Please design the hub that joins a gearmotor to a soft tyre on a small pushing robot.

Measure along the shaft from the gearbox's output face, outwards positive. The shaft is 3 mm thick and 8 mm long, with a flat 1 mm from its axis that starts at 1 mm. The gearbox behind the face is 12 x 13 mm and 10.5 mm long. From -8.5 mm inwards, a motor clamp also reaches out to 10.3 mm from the axis. The robot's side wall is at -13.8 mm, and nothing may pass +9 mm.

The tyre has a 33 mm tread, about 19 mm wide, and is moulded straight onto the hub. It must neither turn nor creep off sideways. Stall torque is 0.70 N m on the full 11.1 V, in both directions. The wheel has to come off for repair. Make 400 a year.

There is too little room outside the gearbox for a whole wheel, so the hub goes over it. A recess 22 mm across and 12.5 mm deep clears the gearbox's corners and the clamp, and leaves a 7.5 mm web for the shaft.

All main faces are round, so the hub is turned from 6061 bar and anodised. The bore is 3.02 mm. An M4 set screw in the web bears on the flat. At stall it sees about 700 / 1.12 = 625 N at the flat's edge, and it lets the wheel come off. The tyre is moulded with a 4.4 mm hole over it, for the screw and its key.

The barrel is 26 mm across, which leaves 3.5 mm of tyre. Three features hold the tyre:
- a groove 3 mm wide and 0.6 mm deep, against creeping sideways
- a 29 mm flange at the outer end
- five blind holes, 4 mm across and 2 mm deep, which the rubber fills to carry torque

The wall under the groove is still 1.4 mm. Six 3.3 mm holes pass through the web.

The part in OpenSCAD (millimetres):

```openscad
// Wheel hub. z points outwards, and z = 0 lies 11.8 mm inside the gearbox's output face.

$fn = 96;
eps = 0.01;

M4 = 4;
M4_PITCH = 0.7;
LEAD_IN = 0.3;
WHEEL_W = 20;
HUB_D = 26;
FLANGE_D = 29;
FLANGE_T = 1;
RECESS_D = 22;  // covers the gearbox
RECESS_DEPTH = 12.5;
GROOVE_D = 24.8;  // keeps the tyre from sliding off
GROOVE_W = 3;
GROOVE_Z = 5;
PEG_D = 4;  // the silicone runs into five holes beside the set screw; these pegs carry the torque
PEG_DEPTH = 2;
HUB_HOLES = 6;
HUB_HOLE_D = 3.3;
HUB_HOLE_CIRCLE = 18;
SET_SCREW_Z = 16;
SHAFT_D = 3;
SHAFT_PLAY = 0.02;

// The room that a 118 degree drill leaves, from z = 0 down.
module drilled(d, depth) {
    rotate_extrude()
        polygon([[0, -depth - 0.3 * d], [d / 2, -depth], [d / 2, eps], [0, eps]]);
}

// The hub's outside: axis z, inner face on z = 0.
module hub_envelope() {
    r = HUB_D / 2;
    g = GROOVE_D / 2;
    f = FLANGE_D / 2;
    face = WHEEL_W - FLANGE_T;
    difference() {
        rotate_extrude()
            polygon([
                [0, 0], [r, 0], [r, GROOVE_Z], [g, GROOVE_Z],
                [g, GROOVE_Z + GROOVE_W], [r, GROOVE_Z + GROOVE_W], [r, face], [f, face],
                [f, WHEEL_W - LEAD_IN], [f - LEAD_IN, WHEEL_W], [0, WHEEL_W]
            ]);
        for (i = [1 : HUB_HOLES - 1])
            rotate([0, 0, i * 360 / HUB_HOLES])
                translate([r, 0, SET_SCREW_Z])
                    rotate([0, 90, 0])
                        drilled(PEG_D, PEG_DEPTH);
    }
}

difference() {
    hub_envelope();

    // gearbox recess and its lead-in
    translate([0, 0, -eps])
        cylinder(d = RECESS_D, h = RECESS_DEPTH + eps);
    translate([0, 0, -eps])
        cylinder(r1 = RECESS_D / 2 + LEAD_IN + eps, r2 = RECESS_D / 2 - eps, h = LEAD_IN + 2 * eps);

    // shaft hole and its lead-in
    translate([0, 0, -eps])
        cylinder(d = SHAFT_D + SHAFT_PLAY, h = WHEEL_W + 2 * eps);
    translate([0, 0, RECESS_DEPTH - eps])
        cylinder(r1 = SHAFT_D / 2 + LEAD_IN + eps, r2 = SHAFT_D / 2 - LEAD_IN, h = 2 * LEAD_IN + eps);

    for (i = [0 : HUB_HOLES - 1])
        rotate([0, 0, (i + 0.5) * 360 / HUB_HOLES])
            translate([HUB_HOLE_CIRCLE / 2, 0, -eps])
                cylinder(d = HUB_HOLE_D, h = WHEEL_W + 2 * eps);

    // set screw
    translate([0, 0, SET_SCREW_Z])
        rotate([0, 90, 0]) {
            cylinder(d = M4, h = HUB_D);
            drilled(M4 - M4_PITCH, 1.6 * M4_PITCH);
        }
}
```
